Base plate of a 140 kg robot, 300 a year. Positions are x/y from the tower's axis, x forward, y left.

- Castors, M12 stems: 290/±195, −280/±195. One may carry 700 N, 38 off its stem.
- Springs pass at −105/±168; their guides have a 51.4 pilot and three M5 screws at 34 radius, one straight outboard.
- Rubber stops, M6: −5/±172.
- Skirts, M5 from below: −200, 60 and 190/±249; 382/±60. From above: −391/±84.
- Control tray, M5: 10 and 330/±98.
- Battery drawer, M5: −391 and −50/±24.
- Button bracket, M5: 337/−153, 321/−171.
- Charging modules, M4: −237, −163, 183 and 257/196.
- Cable grommets, 28: 160/±28 and ±68; 352/0; −170/152.

Webs and suspension brackets are welded on. Keep clear of scanner heads, 94 across, at 382/235 and −360/−235, and 10 from a live stud that ends at 382/0, 11 below the plate.

Everything meets in one flat piece, so I laser cut it from S235, which welds readily to the webs and brackets. All holes come from one cut and keep their places to each other.

One M4 hole, at 183/196, lies half over the front wall of the left suspension bracket, which stands under x 179 to 183. A weld along the whole wall would run into its thread, and a tap that came after the bracket would strike the wall. So this hole is tapped before welding, and the weld is left out for 10 to either side of it, which leaves 70 of the wall's 90 welded.

It is 6 thick. That gives M5 screws more than a diameter of thread in the plate itself, without loose nuts, and a stiff seat for a castor that pulls with 700 N × 38 mm = 27 N m.

The outline is 808 x 524. Front corners of 240 radius pass the front scanner's head with about 15 to spare. The rear right corner is cut away round the other scanner, 5 to 6 clear. A notch 48 wide, open to the front, keeps the steel more than 10 from the live stud.

The spring holes are 52, for the guides' pilots. The rim has a 0.5 chamfer for safe handling and a sound coating.

The model, in FreeCAD:

```python
"""Chassis plate."""

import math
import FreeCAD as App
import Part
from FreeCAD import Vector

PLATE_Z = 155
PLATE_T = 6
SHEET = 3
PLATE_TOP = PLATE_Z + PLATE_T
EDGE_BREAK = 0.5  # chamfer round the plate's rim, above and below
DECK_TOP = 335
TRAY_Z, TRAY_POSTS = PLATE_TOP + 15, [(x, y) for x in (10, 330) for y in (-98, 98)]
MOTOR_WAY_X, MOTOR_WAYS_Y = 160, (28, 68)
BOWDEN_WAY = (-170, 152)
PLATE_GROMMETS = [*((MOTOR_WAY_X, a * y) for a in (-1, 1) for y in MOTOR_WAYS_Y), (352, 0), BOWDEN_WAY]
GROMMET_HOLE = 28
CONTACT_NOTCH_X, CONTACT_NOTCH_W = 374, 48  # keeps the plate 10 and more from the plus contact
SKIRT_BOSSES = {"Right skirt": [(x, -249) for x in (-200, 60, 190)], "Left skirt": [(x, 249) for x in (-200, 60, 190)], "Front skirt": [(382, -60), (382, 60)]}
TAIL_SCREW_X = -391  # behind the deck, where a driver comes from above
TAIL_BOSSES = [(TAIL_SCREW_X, -84), (TAIL_SCREW_X, 84)]
BRACKET_SCREW, BRACKET_PITCH = 21, 24
CASTOR_FRONT = 290
CASTOR_REAR = -280
CASTOR_Y = 195
CASTORS = {"front right": (CASTOR_FRONT, -CASTOR_Y, 50), "front left": (CASTOR_FRONT, CASTOR_Y, 10), "rear right": (CASTOR_REAR, -CASTOR_Y, 125), "rear left": (CASTOR_REAR, CASTOR_Y, 50)}
GEARBOX_Y = 194
CASE_H = 44
SPRING_X = -105
SPRING_Y = 168
GUIDE_HOLE = 52
GUIDE_SCREW_R = 34
BUMP_X = -5
BUMP_Y = GEARBOX_Y - CASE_H / 2
TUB_CATCH_X = -50
TUB_SCREW_Y = 24
TUB_SCREWS, TUB_CATCHES = ([(x, a * TUB_SCREW_Y) for a in (-1, 1)] for x in (TAIL_SCREW_X, TUB_CATCH_X))
TRAY_TOP = TRAY_Z + SHEET
UNITS = {
    "Motor controller": ((150, 100, 32), TRAY_TOP, [(72, 0, 90)]),
    "Computer": ((115, 105, 50), TRAY_TOP, [(252, -48, 0)]),
    "Charge diode": ((60, 24, 30), PLATE_TOP, [(220, 196, 180), (-200, 196, 0)]),
    "Fuse block": ((140, 56, 45), DECK_TOP, [(-244, 176, 0)]),
    "Main fuse": ((60, 30, 38), DECK_TOP, [(-75, 234, 0)]),
    "Main contactor": ((60, 56, 66), DECK_TOP, [(40, 242, 0)]),
    "Lamp breaker": ((86, 40, 62), DECK_TOP, [(-228, -232, 0)]),
    "Lamp contactor": ((50, 45, 76), DECK_TOP, [(-40, -236, 0)]),
    "Hood socket": ((50, 30, 20), DECK_TOP, [(98, -234, 0)]),
    "Loudspeaker": ((60, 60, 30), DECK_TOP, [(-240, -176, 0)]),
}
BUTTONS_AT = (345, -176)
BUTTONS_TURN = -41
SIDES = {"right": -1, "left": 1}
DOWN = (0, 0, -1)


def outline(corners):
    """A polygon; the third number rounds that corner."""
    points = [Vector(x, y, 0) for x, y, _ in corners]
    arcs = []
    for k, (_, _, radius) in enumerate(corners):
        point = points[k]
        back = (points[k - 1] - point).normalize()
        ahead = (points(k + 1) if callable(points) else points[(k + 1) % len(points)]) - point
        ahead.normalize()
        half = back.getAngle(ahead) / 2
        reach = radius / math.tan(half)
        middle = (back + ahead).normalize() * (radius / math.sin(half) - radius)
        arcs.append((point + back * reach, point + middle, point + ahead * reach))
    edges = []
    for k, arc in enumerate(arcs):
        edges.append(Part.Arc(*arc).toShape())
        edges.append(Part.LineSegment(arc[2], arcs[(k + 1) % len(arcs)][0]).toShape())
    return Part.Face(Part.Wire(edges))


def rims(plate):
    """The outer edges of a plate's two faces."""
    return [e for e in plate.Edges if abs(e.CenterOfMass.z - PLATE_T / 2) > PLATE_T / 4]


def polar(radius, count, start=0):
    return [(radius * math.cos(a), radius * math.sin(a)) for a in (math.radians(start + 360 * k / count) for k in range(count))]


def facing(point, way, across):
    x_dir, z_dir = Vector(*across), Vector(*way)
    return App.Placement(Vector(*point), App.Rotation(x_dir, z_dir.cross(x_dir), z_dir, "ZXY"))


def standing(x, y, z, turn):
    return App.Placement(Vector(x, y, z), App.Rotation(Vector(0, 0, 1), turn))


def unit_frames(name):
    _, z, stands = UNITS[name]
    return [standing(x, y, z, turn) for x, y, turn in stands]


def unit_screws(z):
    """The screws of all units on one level."""
    return [frame.multVec(Vector(way * (size[0] / 2 + 7), 0, SHEET)) for name, (size, floor, _) in UNITS.items() if floor == z for frame in unit_frames(name) for way in (-1, 1)]


def bracket_screws(frames):
    return [frame.multVec(Vector(-BRACKET_SCREW, way * BRACKET_PITCH / 2, 0)) for frame in frames for way in (-1, 1)]


def in_plan(places):
    return [(p.x, p.y) for p in places]


BUTTON_BRACKET = standing(*BUTTONS_AT, PLATE_TOP, BUTTONS_TURN)
SPRING_GUIDES = {side: facing((SPRING_X, side * SPRING_Y, PLATE_TOP), DOWN, (0, side, 0)) for side in SIDES.values()}
GUIDE_SCREWS = polar(GUIDE_SCREW_R, 3)

profile = outline([(408, -262, 240), (408, 262, 240), (-400, 262, 50), (-400, -182, 10), (-308, -182, 20), (-308, -262, 10)])
plate = profile.extrude(Vector(0, 0, PLATE_T))

x, y = CONTACT_NOTCH_X, CONTACT_NOTCH_W / 2
notch = outline([(x, -y, 8), (x + 60, -y, 8), (x + 60, y, 8), (x, y, 8)])
notch.translate(Vector(0, 0, -1))
plate = plate.cut(notch.extrude(Vector(0, 0, PLATE_T + 2)))

if EDGE_BREAK:
    plate = plate.makeChamfer(EDGE_BREAK, rims(plate))

holes = []
for d, points in (
    (12.5, [c[:2] for c in CASTORS.values()]),
    (GROMMET_HOLE, PLATE_GROMMETS),
    (GUIDE_HOLE, in_plan(guide.Base for guide in SPRING_GUIDES.values())),
    (5, in_plan(guide.multVec(Vector(x, y, 0)) for guide in SPRING_GUIDES.values() for x, y in GUIDE_SCREWS)),
    (6, [(BUMP_X, -BUMP_Y), (BUMP_X, BUMP_Y)]),
    (5.5, sum(SKIRT_BOSSES.values(), [])),
    (5, [*TRAY_POSTS, *TUB_SCREWS, *TUB_CATCHES, *TAIL_BOSSES, *in_plan(bracket_screws([BUTTON_BRACKET]))]),
    (4, in_plan(unit_screws(PLATE_TOP))),  # tap the one at 183/196 before welding, and leave the bracket's weld out for 10 to either side of it
):
    holes += [Part.makeCylinder(d / 2, PLATE_T + 2, Vector(x, y, -1)) for x, y in points]

result = plate.cut(holes)
Part.show(result)
```
